The cable bundle of a robot goes into the hollow lower arm through one round port and leaves through another. At each port a cover must hold the rubber grommet that grips the cables.

- Port: 64 mm bore in a flat machined pad, 104 mm across.
- Four M5 threads in the pad, evenly spaced on an 84 mm circle.
- A 3 mm foam ring lies between pad and cover.
- Grommet: bought, for a 48 mm hole in 3 mm plate. Its collars are 56 mm across, and it is slit so that it goes round cables already in place.
- The cables tug at the grommet whenever the arm moves.
- Hosed down.
- 800 a year, for two ports on each robot.

The grommet settles the middle: a 48 mm hole in plate of about 3 mm, here 3.04 mm. Its inner collar, 56 mm across, then sits in the 64 mm port with 4 mm free all round, so it does not touch the arm's edge when the cables pull.

The outside is a 100 mm circle, 2 mm inside the pad's edge. It leaves 5 mm of steel outside the 5.5 mm screw holes. A round plate with four even holes fits in any of four positions, and the same piece serves both ports.

Mild steel plate holds the grommet's groove firmly under the cables' tugging. The cover is laser-cut and then tumbled, because the grommet's rubber bears on the edge of the hole. Powder coating keeps off rust.

CAD program (build123d, mm):

```python
"""Harness cover."""

from types import SimpleNamespace as Sizes
from build123d import *

CLEAR = {3: 3.4, 4: 4.5, 5: 5.5, 6: 6.6, 8: 9, 10: 11, 12: 13.5, 16: 17.5, 20: 22}  # ISO 273 medium
TRUNK_LEADS = {"J3": (7, -5, 13), "wrist": (-7, -5, 13), "user": (0, 6, 10), "signal": (-10, 6, 8), "air": (10, 6, 8)}
ARM_GROMMET = Sizes(groove=48, outside=56, leads=TRUNK_LEADS)
PANEL_T = 3.04
PORT = Sizes(pad=104, bore=64, cover=100, circle=84)
bore = ARM_GROMMET.groove
t = PANEL_T

with BuildPart() as cover:
    with BuildSketch():
        Circle(PORT.cover / 2)
        Circle(bore / 2, mode=Mode.SUBTRACT)
        with PolarLocations(PORT.circle / 2, 4, 45):
            Circle(CLEAR[5] / 2, mode=Mode.SUBTRACT)
    extrude(amount=t)

result = cover.part
```
